Four of these a year join a rope drum to its shaft in an underwater hoist. The shaft is 50 mm in diameter, with a 14 × 9 × 70 mm key to DIN 6885 that stands 3.5 mm proud. The drum's barrel is a stainless tube, 200 mm inside and 214.6 mm outside, which starts 15 mm from the face where the hub bears on a 60 mm spacer ring. One layer of 8 mm rope on the barrel reaches 226 mm in diameter, and must be kept from running off this end by a rim at least 12 mm higher. At the drive's peak the drum passes 930 N m and its rope pulls 8.5 kN.

The hub centres the barrel, passes its torque to the key and forms the drum's inner rim. 304 welds to the barrel and stands the water; the shape is turned, then the keyway is broached.

A disc 254 mm wide and 15 mm thick stands 14 mm over the rope. On it a 4 mm step of 199.5 mm diameter centres the barrel for welding.

The boss is 85 mm in diameter and 80 mm long overall, so it covers the whole 70 mm key. The key decides that length: 930 N m at 25 mm radius is 37 kN, on 56 mm of straight flank 3.5 mm high. That is about 190 MPa, just under the yield of 304, and only at the drive's peak. The keyway is 3.8 mm deep, which leaves the key free at its top.

CAD program (build123d, mm):

```python
"""Drum hub."""

from build123d import *

DRUM_D = 210
DRUM_WALL = 5
DRUM_DISC_T = 15
DRUM_INNER_D = 254
DRUM_SHAFT_D = 50
DRUM_KEY = (14, 9, 70)
DRUM_KEYWAY = 3.8
DRUM_HUB_L = 80
LEAD_IN = 0.8


def keyway(bore, width, depth, corner_r=0):
    """Through keyway of a hub, toward +x."""
    with BuildSketch() as slot:
        Rectangle(bore / 2 + depth, width, align=(Align.MIN, Align.CENTER))
        if corner_r:
            fillet(slot.vertices(), corner_r)
    extrude(slot.sketch, amount=1000, both=True, mode=Mode.SUBTRACT)


def half_section(*points):
    """Section of a turned piece from (diameter, z) corners; a third number chamfers that corner."""
    flat, outline = [Vector(p[0] / 2, p[1]) for p in points], []
    for k, p in enumerate(points):
        sides = (flat[k - 1], flat[(k + 1) % len(flat)])
        outline += [flat[k] + (q - flat[k]).normalized() * p[2] for q in sides] if len(p) > 2 else [flat[k]]
    return Face(Wire.make_polygon([(p.X, 0, p.Y) for p in outline]))


bore, pilot = DRUM_SHAFT_D + 0.05, DRUM_D - 2 * DRUM_WALL - 0.5
with BuildPart() as hub:
    revolve(half_section((bore, 0, LEAD_IN), (DRUM_INNER_D, 0, 1), (DRUM_INNER_D, DRUM_DISC_T), (pilot, DRUM_DISC_T), (pilot, DRUM_DISC_T + 4, 1),
                         (85, DRUM_DISC_T + 4), (85, DRUM_HUB_L, 1), (bore, DRUM_HUB_L, LEAD_IN)), Axis.Z)
    keyway(DRUM_SHAFT_D, DRUM_KEY[0], DRUM_KEYWAY)

result = hub.part
```
